Electricians change an actuator's cable on site, and this box must give them the terminals without opening the sealed housing (IP54, 0 to 50 °C; 50,000 a year). Measured from the terminal block's middle, the housing's rear wall and the level seat on its top, the seat reaches 16.6 mm forward and from x = -13 to 18.7, an opening 20.5 mm wide cuts through seat and wall, and two 2.2 mm screws rise 4.5 mm out of the seat at x = -4.4 and 6.6, 13 mm forward. A groove in the seat and a rebate in the wall, both 0.5 mm deep, take a bead of adhesive that seals the box to the housing all round the opening. The block, 20 mm wide, 1.3 to 10.3 mm forward, lifts out upward and has mouths facing rearward, 7.2 mm below the seat; an M20 x 1.5 gland with 5 mm of thread comes from the rear, and a snap lid closes the top with an O-ring on a spigot 3.2 mm deep and two barbed side cheeks 1.3 mm thick.

The terminals' mouths lie below the seat. A box standing wholly on the seat would put the gland's axis at least 10 mm above it, so the cores would have to drop more than 17 mm. I let the box hang over the rear wall instead. The gland's axis then lies 4.8 mm below the seat and only 2.4 mm above the mouths.

The box is moulded in PC-ABS V0 with walls of 2.6 mm. The rear wall is 5 mm thick for the gland, which gives 5 / 1.5 = 3.3 turns of thread. The part below the gland is hollowed from underneath to a floor of 2.7 mm, since a solid block would sink.

The mouth measures 25.3 x 19.4 mm, so the block comes out past the two screw bosses. Its edge is bevelled to lead the lid's O-ring in. The side walls are stepped and grooved for the lid's barbs, and a slot at the front takes a screwdriver to prise it off.

The model, in FreeCAD:

```python
"""Terminal box.

The terminal block's middle is at x = 12.4 and the housing's seat at z = 148.8. The housing's rear wall is
at y = 113.5 where z = 128.5, and leans 1 degree forward from there up. y runs rearward.
"""

import FreeCAD as App
import Part
from FreeCAD import Vector
from math import radians, tan

TAIL = 113.5
SEAM = 128.5
TOP = 150
MODULE_WALL = 2.7
BOX_X0, BOX_X1, BOX_FRONT, BOX_END, BOX_BOTTOM, BOX_FLOOR, BOX_RIM, BOX_TOP = -0.5, 30, 97, 124, 120, 132, 157.5, 159.5
GLAND_X, GLAND_Z, GLAND_WALL, BOX_SEAT = (BOX_X0 + BOX_X1) / 2, 144, 5, TOP - 1.2
BOX_SCREWS = [(8, 100.5), (19, 100.5)]


def rect(x0, x1, y0, y1, r=0):
    return x0, x1, y0, y1, r


def inset(plan, by):
    x0, x1, y0, y1, r = plan
    return rect(x0 + by, x1 - by, y0 + by, y1 - by, r - by if r else 0)


def outline(plan, z):
    x0, x1, y0, y1, r = plan
    if not r:
        return Part.makePolygon([Vector(x, y, z) for x, y in ((x0, y0), (x1, y0), (x1, y1), (x0, y1), (x0, y0))])

    def line(xa, ya, xb, yb):
        return Part.LineSegment(Vector(xa, ya, z), Vector(xb, yb, z)).toShape()

    def corner(x, y, angle):
        return Part.makeCircle(r, Vector(x, y, z), Vector(0, 0, 1), angle, angle + 90)

    return Part.Wire([
        line(x0 + r, y0, x1 - r, y0),
        corner(x1 - r, y0 + r, 270),
        line(x1, y0 + r, x1, y1 - r),
        corner(x1 - r, y1 - r, 0),
        line(x1 - r, y1, x0 + r, y1),
        corner(x0 + r, y1 - r, 90),
        line(x0, y1 - r, x0, y0 + r),
        corner(x0 + r, y0 + r, 180),
    ])


def pad(plan, start, end, draft):
    """A rectangle padded from start to end along z; it narrows by the draft on its way."""
    narrowed = inset(plan, abs(end - start) * tan(radians(draft)))
    return Part.makeLoft([outline(plan, start), outline(narrowed, end)], True, True)


def prism(points, way):
    return Part.Face(Part.makePolygon(points + points[:1])).extrude(way)


def boss(d, start, end, places, draft):
    """An upright cone at each place, of diameter d at its start; it narrows by the draft on its way."""
    height = abs(end - start)
    way = Vector(0, 0, 1 if end > start else -1)
    return [Part.makeCone(d / 2, d / 2 - height * tan(radians(draft)), height, Vector(x, y, start), way) for x, y in places]


BOX_PLAN = rect(BOX_X0, BOX_X1, BOX_FRONT, BOX_END, 1.5)
BOX_ROOM = rect(BOX_X0 + 2.6, BOX_X1 - 2.6, BOX_FRONT + 2.6, BOX_END - GLAND_WALL, 3.5)
BOX_SADDLE = [(BOX_FRONT - 1, BOX_BOTTOM), *[(TAIL + 0.05 - (z - SEAM) * tan(radians(1)), z) for z in (BOX_BOTTOM, BOX_SEAT)], (BOX_FRONT - 1, BOX_SEAT)]
CHEEK = [(BOX_FRONT + 4, BOX_RIM), (BOX_END + 1, GLAND_Z + 1), (BOX_END + 1, BOX_RIM)]
CHEEK_T, EAR_X, EAR_Y = 1.3, 2.3, 3.7
BOX_BARB_Z = 152
SPIGOT_END = 154.3


def barbs(y0, y1, play=0):
    """A barb inside each cheek, sloped both ways so that the lid snaps on and is prised off"""
    solids = []
    for x, way in ((BOX_X0 + CHEEK_T, 1), (BOX_X1 - CHEEK_T, -1)):
        barb = [(-0.2, -1.6 - play), (0.45 + play, -0.5 - play), (0.45 + play, -0.2), (-0.2, 0.7 + 2 * play)]
        solids.append(prism([Vector(x + way * out, y0, BOX_BARB_Z + up) for out, up in barb], Vector(0, y1 - y0, 0)))
    return solids


# two ears flank the lid's front edge
ears = pad(BOX_PLAN, BOX_RIM, BOX_TOP, 1)
ears = ears.makeFillet(1.2, [e for e in ears.Edges if e.CenterOfMass.z > BOX_TOP - 0.01])
ears = ears.cut(pad(rect(BOX_X0 + EAR_X, BOX_X1 - EAR_X, BOX_FRONT - 1, BOX_END), BOX_RIM, BOX_TOP, -1))
ears = ears.cut(pad(rect(BOX_X0 - 1, BOX_X1 + 1, BOX_FRONT + EAR_Y, BOX_END + 1), BOX_RIM, BOX_TOP, -1))

part = pad(BOX_PLAN, BOX_RIM, BOX_BOTTOM, 0.5).fuse(ears).removeSplitter()
part = part.cut(pad(BOX_ROOM, BOX_RIM, BOX_FLOOR, 0.5))
part = part.cut(pad(inset(BOX_ROOM, -0.25), BOX_RIM, BOX_RIM - 0.6, 30))  # lead-in for the seal
part = part.cut(pad(BOX_ROOM, BOX_BOTTOM, BOX_FLOOR - MODULE_WALL, 0.5))
part = part.fuse(boss(4.8, SPIGOT_END - 0.3, BOX_SEAT, BOX_SCREWS, -0.5)).removeSplitter()
part = part.cut(prism([Vector(BOX_X0, y, z) for y, z in BOX_SADDLE], Vector(BOX_X1 - BOX_X0, 0, 0)))
part = part.cut(boss(1.8, BOX_SEAT, SPIGOT_END, BOX_SCREWS, 0.6))

# rebates for the lid's cheeks
rebates = prism([Vector(BOX_X0 - 1, y, z) for y, z in CHEEK], Vector(BOX_X1 - BOX_X0 + 2, 0, 0))
rebates = rebates.cut(pad(rect(BOX_X0 + CHEEK_T + 0.1, BOX_X1 - CHEEK_T - 0.1, BOX_FRONT, BOX_END + 2), BOX_RIM, GLAND_Z, -0.6))
part = part.cut(rebates)
part = part.cut(barbs(BOX_END - 8.5, BOX_END, 0.05))

# slot to prise the lid off
part = part.cut(Part.makeBox(BOX_X1 - BOX_X0 - 7, 1.3, 2.8, Vector(BOX_X0 + 3, BOX_FRONT, BOX_RIM - 2.8)))
part = part.cut(pad(rect(BOX_X0 + 3, BOX_X1 - 4, BOX_FRONT - 1, BOX_FRONT + 0.5), BOX_SEAT, BOX_RIM, 1))

# EN 62444 M20 x 1.5
part = part.cut(Part.makeCylinder(10, GLAND_WALL + 1, Vector(GLAND_X, BOX_END - GLAND_WALL - 1, GLAND_Z), Vector(0, 1, 0)))

result = part.removeSplitter()
Part.show(result)
```
